A wafer robot's body needs an upright that ties its base plate to the top flange 520 mm above, carries the lift's position sensors and holds the edges of the sheet covers that meet on its centre line. Measured from the base plate's top and that centre line, two M5 screws enter at each end at ±30 mm, and M4 cover screws at ±9.5 mm at heights of 104.5, 414 and 492 mm. On the inner side sit three slot sensors, each on two M3 screws 17 mm apart, centred at +17 mm and 88, 268 and 393 mm up, and two cable clamps on M3 screws 38 mm apart, centred at -17 mm and 190 and 320 mm up. It shares the space between base plate and flange with the spine that bears the lift's rails and with a second post, both also 520 mm long. It stands indoors in clean air, and 200 are needed a year.

Everything this upright carries lies on two parallel faces and two ends, so a flat bar of 6061 does the job: 80 x 10 mm, milled to 520 mm and tapped.

The width follows from the outermost clamp screw at -36 mm, which keeps 2.5 mm of metal beside its M3 thread. The thickness follows from the ends: an M5 thread in a 10 mm bar leaves 2.5 mm on either side. These end threads are 13 mm deep.

Cover and sensor threads go right through, which is the simplest hole to tap. The clamps' threads are blind, 5 mm deep, so the outer face stays whole there. Two plain 6 mm holes lie on the centre line near the ends.

Milling both ends square and to length matters more than any other cut: the spine and the second post stand between the same base plate and flange, and a post longer or shorter than they are would strain the flange when its screws are drawn up.

The model, in build123d:

```python
"""Sensor post."""

from build123d import *

PITCH = {2: 0.4, 3: 0.5, 4: 0.7, 5: 0.8, 6: 1}
FOOT_T = 10
COVER_SCREW_X = 9.5
SHELL_SCREW_Z, BAND_SCREW_Z = (114.5, 424), 502
SEAM_HOLE_D, SEAM_HOLE_Z = 6, (18, 524)  # in the sensor post, behind the seam
FLANGE_Z = 543
STEP_H = 13
FRAME_H = FLANGE_Z - STEP_H - FOOT_T
POST_T = 10
SENSOR_POST_W = 80
POST_BOLT_X = 30
POST_TAP = 13
SENSOR_Z, SENSOR_X, SENSOR_PITCH = (403, 278, 98), 17, 17  # top, home, bottom; the end sensors trip 8 mm before the lift meets its rubber stops, and its brake needs 7.6 mm to halt it
CLAMP_PITCH = 38
POST_CLAMP_X = -17
POST_CLAMP_Z = (330, 200)
CLAMP_TAP = 5
UP = (0, 0, 1)
DOWN = (0, 0, -1)
STANDING, HANGING = (Align.CENTER, Align.CENTER, Align.MIN), (Align.CENTER, Align.CENTER, Align.MAX)


def facing(points, way):
    """Places whose +Z points along way: out of a hole's mouth, or toward a screw's head."""
    return [Location(Plane(origin=p, z_dir=way)) for p in points]


def level(points, z, way=UP):
    return facing([(x, y, z) for x, y in points], way)


def holes(places, d, depth):
    with Locations(*places):
        Cylinder(d / 2, depth, align=HANGING, mode=Mode.SUBTRACT)


def tapped(places, m, depth):
    """Blind thread, with the core hole two pitches deeper."""
    holes(places, m, depth)
    holes(places, m - PITCH[m], depth + 2 * PITCH[m])


COVER_HOLES = [(side * COVER_SCREW_X, z) for z in (*SHELL_SCREW_Z, BAND_SCREW_Z) for side in (-1, 1)]
SENSOR_HOLES = [(SENSOR_X + side * SENSOR_PITCH / 2, z) for z in SENSOR_Z for side in (-1, 1)]
POST_CLAMP_HOLES = [(POST_CLAMP_X + side * CLAMP_PITCH / 2, z) for z in POST_CLAMP_Z for side in (-1, 1)]
SEAM_HOLES = [(0, z) for z in SEAM_HOLE_Z]
POST_END_X = [(-POST_BOLT_X, 0), (POST_BOLT_X, 0)]


def on_post(points, side):
    """Places on the face of a post that looks along side * y; the points are x and height over the base plate's underside, FOOT_T below the post's lower end."""
    return facing([(x, side * POST_T / 2, z - FOOT_T) for x, z in points], (0, side, 0))


with BuildPart() as post:
    Box(SENSOR_POST_W, POST_T, FRAME_H, align=STANDING)
    holes(on_post(COVER_HOLES, 1), 4, POST_T)
    holes(on_post(SENSOR_HOLES, 1), 3, POST_T)
    holes(on_post(SEAM_HOLES, 1), SEAM_HOLE_D, POST_T)
    tapped(on_post(POST_CLAMP_HOLES, 1), 3, CLAMP_TAP)
    for z, way in ((0, DOWN), (FRAME_H, UP)):
        tapped(level(POST_END_X, z, way), 5, POST_TAP)

result = post.part
```
